Background: a spray nozzle stands on a bracket, and the bracket on a lockable ball joint. Design the moving member of that joint; 10 a year.

Heights in mm from the centre of the ball:
- The socket and its plunger are made for a 14 mm ball. They touch it in rings at +3.5 and -4.95.
- The socket's mouth, at +4.2, stops a 6 mm stem at 30 degrees of tilt.
- A platform with an M6 thread occupies 13.2 to 23.2. A rubber pad lies on it up to 24, then the bracket's 2 mm foot with a 6.6 hole, then an M6 nut 5.2 high.
- The joint slips when a hand pushes with 15 N, 166 above the centre. The stud must survive that.
- The joint turns all round, is reset by hand, and stands in chlorine-based mist.

Ball and stem are one piece, turned from cold-drawn 316 stainless steel with a yield of at least 350 MPa, then polished. One piece leaves no joint to loosen when the head is turned, and the polish gives the clamp an even surface. A coat would wear off the ball, so the bare steel must bear the mist, and 303 would do so badly: the sulphur that makes it easy to turn also lets chlorides pit it, on the ball and in the roots of the thread. 316 has no added sulphur, and its molybdenum makes it resist chlorides much better. It turns more slowly, which matters little at 10 a year.

The stem is 6 mm thick, as the socket's mouth expects, and ends 32 mm above the centre. The nut's top is at 31.2, so it is filled by the thread. The M6 thread starts at 12 mm, just below the platform.

The weakest section is the thread's 4.77 mm core at that height. There 15 N on a 154 mm arm gives 2.3 N m, or about 217 MPa. Annealed 316 is sure of only about 205 MPa and could bend, so the bar must be cold-drawn: at 350 MPa it has 1.6 times the strength needed.

The ball ends in a flat 6.5 mm below its centre. The flat is 5.2 mm across and lies inside the plunger's contact ring up to about 23 degrees of tilt; beyond that it interrupts a small part of the ring.

The part in CadQuery (millimetres):

```python
"""Ball stud, of cold-drawn 316 stainless steel with a yield of at least 350 MPa."""

import cadquery as cq

BALL_D = 14
STUD_D = 6
STUD_L = 32
BALL_FLAT = 6.5

stud = (
    cq.Workplane("XY")
    .circle(STUD_D / 2)
    .extrude(STUD_L)
    .faces(">Z")
    .chamfer(0.7)
    .union(cq.Workplane("XY").sphere(BALL_D / 2))
)

below_flat = (
    cq.Workplane("XY", origin=(0, 0, -BALL_FLAT))
    .rect(BALL_D, BALL_D)
    .extrude(-BALL_D)
)

result = stud.cut(below_flat)
```
